The tall rear cover of a control tower with 220 V inside; it carries the fan, the main switch and the supply cord's entry. Heights are from the opening's centre, and all three sit on its vertical centre line.

- Opening in the frame: 500 mm wide, 1210 mm high. A 30 mm square tab in each corner lies 1.5 mm behind flush and has an M4 thread 15 mm from both edges. The tabs are welded, so they scatter a little.
- Fan, inside, at +475 mm: 120 mm square, blades within 116 mm and from about 5 mm behind the panel, M4 screws at 105 x 105 mm. No finger may reach it.
- Main switch, inside, at +245 mm: 8 mm shaft to an outside handle, M4 screws at 36 x 36 mm.
- M20 cable gland at −505 mm.
- Earth: an M5 weld stud on the inner face, at +365 mm and 210 mm left of the centre line seen from outside, takes a strap to the frame.
- Removed only with a tool, for service. Indoors.
- Yearly need: 30.

One sheet closes the whole back of the tower, so fan, switch and cord come away together and leave the wiring open to work on.

The fan needs no separate guard. Eleven slots, 4 mm wide at 9 mm pitch, fill a 114 mm circle in the panel itself and leave about 42.5 cm² open. Slots of 5 mm would leave about 53 cm², but ISO 13857 wants 10 mm between a 5 mm slot and the blades, and they run only about 5 mm behind the sheet. For 4 mm slots 2 mm is enough. The switch's shaft has a 12 mm hole, 2 mm clear all round, so it doesn't rub if the switch sits slightly off. The gland's hole is 20.5 mm.

DC01 of 1.5 mm brings the face flush on its tabs. At 498 x 1208 mm a plain sheet would flap, and the fan would make it hum, so all four edges are folded back by 14 mm. The folds stop 34 mm from the corners to clear the tabs, and 5.5 mm holes there allow for misplaced threads.

The panel is laser-cut, folded and powder-coated; 30 a year would not pay for a punching tool. The earth stud, which the program doesn't draw, is welded on before coating and masked, so that its strap meets bare metal.

CAD program (CadQuery, mm):

```python
"""Tower rear panel."""

import math
import cadquery as cq

UP = (0, 0, 1)
SIDES = (-1, 1)
CLEAR = {3: 3.4, 4: 4.5, 5: 5.5, 6: 6.6, 8: 9, 12: 12.5}
WIDTH, HEIGHT = 1250, 1380
TUBE = 40
SHEET = 1.5
BASE_Z = 90
TOWER_X = 670
SILL_Z = BASE_Z + TUBE
TOWER_W, TOWER_H = WIDTH - TOWER_X - 2 * TUBE, HEIGHT - TUBE - SILL_Z
TOWER_MID_Z = SILL_Z + TOWER_H / 2
TAB_HOLE = 15
SEAM, PANEL_LIP, PANEL_EAR = 1, 14, 34
PANEL_HOLE = 5.5  # takes up the scatter of the welded tabs
FAN_Z = 1210
FAN_SCREWS = 105
FAN_SLOT = 4  # keeps fingers from the blades, about 5 behind the sheet
FAN_SLOT_PITCH = 9
FAN_D = 114
ISOLATOR_Z, ISOLATOR_SCREWS, ISOLATOR_HOLE, MAINS_Z, GLAND_HOLE = 980, 36, 12, 230, 20.5


def corners(across, along, y=0):
    return [(i * across / 2, y + j * along / 2) for i in SIDES for j in SIDES]


def flange(edge, out, length, lip, t):
    """A lip folded toward -z, inner radius t, on a sheet that lies under z = 0; edge is the middle of its outer corner."""
    return (
        cq.Workplane(cq.Plane(origin=edge, xDir=out, normal=cq.Vector(out).cross(cq.Vector(UP))))
        .moveTo(-2.5 * t, 0)
        .lineTo(-2 * t, 0)
        .tangentArcPoint((0, -2 * t), relative=False)
        .lineTo(0, -lip)
        .lineTo(-t, -lip)
        .lineTo(-t, -2 * t)
        .tangentArcPoint((-2 * t, -t), relative=False)
        .lineTo(-2.5 * t, -t)
        .close()
        .extrude(length / 2, both=True)
    )


def tray(w, h, t, lip, ear):
    """A sheet with its face on z = 0 and its edges folded back; flat ears stay at the corners for screws."""
    relief = 2.5 * t
    ears = cq.Workplane("XY").pushPoints(corners(w - ear + t, h - ear + t)).rect(ear - t, ear - t).extrude(-t)
    body = cq.Workplane("XY").rect(w - 2 * relief, h - 2 * relief).extrude(-t).union(ears)
    for side in SIDES:
        body = body.union(flange((0, side * h / 2, 0), (0, side, 0), w - 2 * ear, lip, t))
        body = body.union(flange((side * w / 2, 0, 0), (side, 0, 0), h - 2 * ear, lip, t))
    return body


def panel(w, h, t):
    return (
        tray(w - 2 * SEAM, h - 2 * SEAM, t, PANEL_LIP, PANEL_EAR)
        .pushPoints(corners(w - 2 * TAB_HOLE, h - 2 * TAB_HOLE))
        .hole(PANEL_HOLE)
    )


def grille(body, d, x, y):
    """Slots that fill a circle."""
    rows = int((d / 2 - FAN_SLOT_PITCH) // FAN_SLOT_PITCH)
    for row in range(-rows, rows + 1):
        length = round(math.sqrt(d ** 2 - (2 * row * FAN_SLOT_PITCH) ** 2))
        body = body.pushPoints([(x, y + row * FAN_SLOT_PITCH)]).slot2D(length, FAN_SLOT).cutBlind(-SHEET)
    return body


part = panel(TOWER_W, TOWER_H, SHEET)
part = grille(part, FAN_D, 0, FAN_Z - TOWER_MID_Z)
result = (
    part.pushPoints(corners(FAN_SCREWS, FAN_SCREWS, FAN_Z - TOWER_MID_Z))
    .hole(CLEAR[4])
    .pushPoints([(0, ISOLATOR_Z - TOWER_MID_Z)])
    .hole(ISOLATOR_HOLE)
    .pushPoints(corners(ISOLATOR_SCREWS, ISOLATOR_SCREWS, ISOLATOR_Z - TOWER_MID_Z))
    .hole(CLEAR[4])
    .pushPoints([(0, MAINS_Z - TOWER_MID_Z)])
    .hole(GLAND_HOLE)
)
```
